Each of a servo motor's twelve teeth needs a coil; four in series make a phase, in star. Datum: front end of the steel, tooth along y from the shaft axis.
- Former: insulated tooth 4.7 wide; end bridges stand 0.9 beyond the 24.5 steel, with 0.8 edge radii.
- Room: y 16.05 to 23.65, and sideways to 0.17 short of the lines at 15° to the tooth.
- Both ends leave at the rear, at (0.4, 24.5) and (−4.9, 24.1), first through notches in the rear bridge's outer guide (y 23.8 to 25.2, z 25.4 to 28.7), 0.42 wide to pinch the wire, then through 0.8 holes in a board at z 28.7 to 29.9.
- One turn on every tooth adds 2.2 V rms between lines at 6,000 rpm. Stay below 190 V.
- Current: 1.5 A rms rated, 4.6 A at peak; winding up to about 120 °C.
- 2.4 million a year.

More turns mean less current for the same torque, until the voltage runs out. Seventy-seven turns give 77 × 2.2 = 169 V, below the 190 allowed.

The wire is copper, 0.4 bare and 0.45 over its enamel, wound turn beside turn at a pitch of 0.47. The room is wedge-shaped. Six layers follow its slope: 16 turns, three times 15, then twice 8 near the yoke, where the slot is widest. An even number of layers brings both ends out at the yoke, next to their holes.

The wire steps to the next row across the rear end, so the sides in the slot lie straight. A mean turn is about 68 mm, which makes 5.3 m and 0.73 ohm a coil. At 1.5 A that is 1.6 W cold. The ends rise 0.6 past the board for soldering.

CAD program (CadQuery, mm):

```python
"""Coil. Six layers, stepped to fill the slot; both ends rise through their notches and the board."""

import math
import cadquery as cq

SHEETS = 70
SHEET_T = 0.35
STACK = SHEETS * SHEET_T
TOOTH_W = 4.4
SLOT_TOP = 23.8
LINER_T = 0.15
CROWN, CROWN_R = 0.9, 0.8  # the bridge that the wire runs over
GUIDE_H = 4.2
WIRE = 0.45
TURN_PITCH = 0.47
LEAD_R = 0.55
ROWS, SHORT_ROWS = 16, 9  # counted from the yoke
LAYERS = [range(ROWS), range(ROWS - 2, -1, -1), range(1, ROWS), range(ROWS - 2, -1, -1), range(1, SHORT_ROWS), range(SHORT_ROWS - 2, -1, -1)]
TURNS = [(layer, row) for layer, rows in enumerate(LAYERS) for row in rows]  # 77 a tooth, four teeth a phase: 0.465 N m an ampere cold, 0.43 hot
COIL_TOP = SLOT_TOP - LINER_T - 0.05
COIL_END, COIL_SIDE = TOOTH_W + 2 * (LINER_T - CROWN_R) + 0.04, STACK + 2 * (CROWN - CROWN_R) + 0.04  # the straights of a turn
ROW_Y = [COIL_TOP - WIRE / 2 - row * TURN_PITCH for row in range(ROWS)]
LAYER_R = [CROWN_R + WIRE / 2 + layer * TURN_PITCH for layer in range(len(LAYERS))]
JOGGLE, JOGGLE_R = 16, 1.5
JOGGLE_L = TURN_PITCH / math.tan(math.radians(JOGGLE)) + 2 * JOGGLE_R * math.tan(math.radians(JOGGLE / 2))
START_LEAD, FINISH_LEAD = (0.4, ROW_Y[0] + 2 * LEAD_R + 0.05), (-COIL_END / 2 - LAYER_R[-1], SLOT_TOP + 0.3)
LEAD_SLANT = 45  # the finish steps over into its notch
LEAD_STEP_L = (FINISH_LEAD[1] - ROW_Y[0]) / math.tan(math.radians(LEAD_SLANT)) + 2 * LEAD_R * math.tan(math.radians(LEAD_SLANT / 2))
RING_BOARD_T = 1.2
LEAD_TOP = STACK + GUIDE_H + RING_BOARD_T + 0.6


def polar(r, angle):
    return r * math.cos(math.radians(angle)), r * math.sin(math.radians(angle))


def coil_path():
    """The wire's centre line; z = 0 is the front of the stack. It joggles to the next row across the rear end, and climbs to the next layer in the corner before."""
    x, front, rear = COIL_END / 2, (STACK - COIL_SIDE) / 2, (STACK + COIL_SIDE) / 2
    run, rise = polar(JOGGLE_R, 90 - JOGGLE)[0], JOGGLE_R - polar(JOGGLE_R, JOGGLE)[0]
    crown = rear + LAYER_R[0]
    # each line holds the two ends of a bend
    points = [(*START_LEAD, LEAD_TOP),
              (*START_LEAD, crown + LEAD_R), (START_LEAD[0], START_LEAD[1] - LEAD_R, crown),
              (START_LEAD[0], ROW_Y[0] + LEAD_R, crown), (START_LEAD[0] + LEAD_R, ROW_Y[0], crown)]
    for (layer, row), following in zip(TURNS, [*TURNS[1:], None]):
        r, y = LAYER_R[layer], ROW_Y[row]
        points += [(x, y, rear + r), (x + r, y, rear),
                   (x + r, y, front), (x, y, front - r),
                   (-x, y, front - r), (-x - r, y, front)]
        if following:
            climb, next_y = LAYER_R[following[0]], ROW_Y[following[1]]
            z, aside = rear + climb, math.copysign(rise, next_y - y)
            points += [(-x - r, y, rear), (climb - x - r, y, z),
                       (-JOGGLE_L / 2, y, z), (run - JOGGLE_L / 2, y + aside, z),
                       (JOGGLE_L / 2 - run, next_y - aside, z), (JOGGLE_L / 2, next_y, z)]
    (x, y), low, high = FINISH_LEAD, STACK + CROWN, STACK + CROWN + LEAD_STEP_L
    run, rise = polar(LEAD_R, 90 - LEAD_SLANT)[0], LEAD_R - polar(LEAD_R, LEAD_SLANT)[0]
    points += [(x, ROW_Y[0], low), (x, ROW_Y[0] + rise, low + run),
               (x, y - rise, high - run), (x, y, high),
               (*FINISH_LEAD, LEAD_TOP)]

    points = [cq.Vector(*point) for point in points]
    edges = []
    for start, bend, end in zip(points[::2], points[1::2], points[2::2]):
        edges += [cq.Edge.makeLine(start, bend), cq.Edge.makeTangentArc(bend, bend - start, end)]
    edges.append(cq.Edge.makeLine(points[-2], points[-1]))
    return cq.Wire.assembleEdges(edges)


result = (
    cq.Workplane("XY", origin=(*START_LEAD, LEAD_TOP))
    .circle(WIRE / 2)
    .sweep(coil_path(), transition="transformed", clean=False)
)
```
